A linear drive in a powered bed base pushes against a cross bar of the frame. A pair of these lugs holds the pin at its rear end; the base has two drives, so 80,000 lugs are needed a year. Take the pin's axis as datum.

- The pin is 10 mm in diameter. The drive's eye is 20 mm wide with a 10 mm outside radius, and turns through up to 23° as the bed moves.
- The bar is a steel tube, 60 mm wide and 20 high, with its corners rounded to 3.75 mm. Its near face is 13 mm from the axis, and its top and bottom are 10 mm above and below it.
- The drive pushes toward the bar with up to 6,000 N, shared by the pair.
- Nothing may reach below the bar's underside, where storage boxes stand.
- The lug is fixed to the bar for life.

Each lug takes 3,000 N. I blank it from 4 mm S355 plate, so the pin bears at 3,000 / (10 × 4) = 75 MPa. The hole is 10.3 mm, which gives the pin play enough to pass through a welded pair.

The nose has a 10 mm radius about the hole. That leaves nearly 5 mm of metal round the pin and ends exactly level with the bar's underside. The pin is level with the bar's mid-height, so most of the thrust goes straight in and twists the bar little.

The back edge is a step. It spans the full 20 mm of the bar's side, touching the 12.5 mm that are flat between the rounded corners, and then runs 12 mm over the top, 6 mm high. The step sets the lug's height in the welding jig and gives the weld a second face. The part is flat with rounded corners, and 80,000 a year easily pay for a piercing and blanking die.

The model, in CadQuery:

```python
"""Bar lug."""

import math
import cadquery as cq

BAR = (60, 20, 2.5)
LEG_L = 70
LEG_STACK = 4
CAP_H = 4
BAR_X = 890
LUG_T = 4
PIN_HOLE = 10.3
DRIVE_X = 847
DRIVE_Z = 294
EYE_R = 10
LEG_H = CAP_H + LEG_STACK * LEG_L
BAR_TOP = LEG_H + BAR[1]


def lug(thickness, r, *corners):
    """A round nose about the hole, then counter-clockwise through the corners, where it is welded on."""
    start, end = (
        math.atan2(y, x) + way * math.acos(r / math.hypot(x, y))
        for (x, y), way in ((corners[0], -1), (corners[-1], 1))
    )
    middle = (start + end) / 2 + math.pi
    a, b, nose = ((r * math.cos(t), r * math.sin(t)) for t in (start, end, middle))

    outline = cq.Workplane("XZ").moveTo(*a)
    for corner in corners:
        outline = outline.lineTo(*corner)
    return (
        outline.lineTo(*b)
        .threePointArc(nose, a)
        .close()
        .moveTo(0, 0)
        .circle(PIN_HOLE / 2)
        .extrude(thickness / 2, both=True)
        # only the corners, which lie outside the nose
        .edges("|Y")
        .filter(lambda e: e.Center().Length > r + 1)
        .fillet(1)
    )


def bar_lug():
    """The step is welded to the side and top of a leg bar."""
    side, top = BAR_X - BAR[0] / 2 - DRIVE_X, BAR_TOP - DRIVE_Z
    return lug(
        LUG_T,
        EYE_R,
        (side, -EYE_R),
        (side, top),
        (side + 12, top),
        (side + 12, top + 6),
        (side / 3, top + 6),
    )


result = bar_lug()
```
